A fixed journal is needed for the sprung arms of a tracked robot, six per robot and 900 a year.

Datum: the face of the aluminium plate it stands on. An M8 screw passes through it into the plate, with a 24 mm washer under its head. The arm turns on it through a 16 mm bore bush lined with PTFE. The bush's 24 mm flange faces the plate at 5.35 mm, and the arm's outer face is at 19.05 mm. The arm must swing freely with the screw fully tight.

At worst the arm loads the journal with 330 N and tilts it with 16 N m. It works in mud and water, without grease.

Tilting decides the shape. On a plain 16 mm end the screw would have to hold at least 16 / 0.008 = 2.0 kN just to stop the sleeve tipping. A foot 26 mm across brings that down to 1.2 kN and spreads the pressure on the aluminium. The foot is 5.35 mm high, so the bush's flange runs on its face.

The sleeve is 19.25 mm long, 0.2 mm more than the arm needs. The screw clamps the sleeve and not the arm, which keeps that end play.

The journal is 15.97 mm in diameter with an 8.4 mm hole for the screw. A dry PTFE lining wants a hard, smooth partner that does not rust, so it is turned from heat-treated 42CrMo4, ground and nickel plated.

CAD program (build123d, mm):

```python
"""Pivot sleeve."""

from collections import namedtuple
from build123d import *

SLIP = 0.03  # off a shaft that slides into its hub
EDGE = 0.5  # lead-in chamfers
REAM = 0.2  # a reamed hole is drilled this much smaller
SWING_T = 12.7
SLIDE_T = 19.05
SLEEVE_HOLE, END_PLAY = 8.4, 0.2
PIVOT_FOOT_D = 26
BUSH_BORE = 16
BUSH_FLANGE = 1
COARSE = {3: 0.5, 4: 0.7, 5: 0.8, 6: 1, 8: 1.25, 10: 1.5}  # ISO 261 pitches
DOWN = (Align.CENTER, Align.CENTER, Align.MAX)
BOTTOM = (0, 0, -1)


def facing(point, out):
    return Location(Plane(point, z_dir=out))


def steps(start, *lands, bore=False, edge=EDGE):
    """A turned wall as (radius, z) points, from lands (diameter, up to z); its outer corners are chamfered."""
    out = -1 if bore else 1
    points = []
    for i, (d, end) in enumerate(lands):
        r = d / 2
        for z, inward, other in ((start, 1, lands[i - 1] if i else None), (end, -1, lands[i + 1] if i + 1 < len(lands) else None)):
            c = edge if other is None else min(edge, out * (r - other[0] / 2) / 2)
            points += [(r - out * c, z), (r, z + inward * c)][::inward] if c > 0.05 else [(r, z)]
        start = end
    return points


def section(outside, bore=None):
    """The half section between an outside wall and a bore."""
    bore = bore or [(0, outside[0][1]), (0, outside[-1][1])]
    with BuildSketch(Plane.XZ) as half:
        Polygon(*outside, *reversed(bore), align=None)
    return half.sketch


Holes = namedtuple("Holes", "points out d depth kind blind sink seat pitch", defaults=("drilled", False, 0, None, 0))


def cut_holes(*patterns):
    for holes in patterns:
        with Locations(*[facing(point, holes.out) for point in holes.points]):
            Cylinder(holes.d / 2, holes.depth, align=DOWN, mode=Mode.SUBTRACT)
            if holes.kind == "tapped" and holes.blind:
                pitch = holes.pitch or COARSE[holes.d]
                Cylinder((holes.d - pitch) / 2, holes.depth + 2 * pitch, align=DOWN, mode=Mode.SUBTRACT)
            if holes.kind == "reamed" and holes.blind:
                Cylinder((holes.d - REAM) / 2, holes.depth + 0.6, align=DOWN, mode=Mode.SUBTRACT)
            if holes.sink:
                Cone(holes.d / 2, holes.sink / 2, (holes.sink - holes.d) / 2, align=DOWN, mode=Mode.SUBTRACT)
            if holes.seat:
                Cylinder(holes.seat[0] / 2, holes.seat[1], align=DOWN, mode=Mode.SUBTRACT)


PIVOT_L = SLIDE_T + END_PLAY
PIVOT_SLEEVE = steps(0, (PIVOT_FOOT_D, SLIDE_T - SWING_T - BUSH_FLANGE), (BUSH_BORE - SLIP, PIVOT_L), edge=0.3)

with BuildPart() as tube:
    revolve(section(PIVOT_SLEEVE), Axis.Z)
    cut_holes(Holes([(0, 0, 0)], BOTTOM, SLEEVE_HOLE, PIVOT_L))

result = tube.part
```
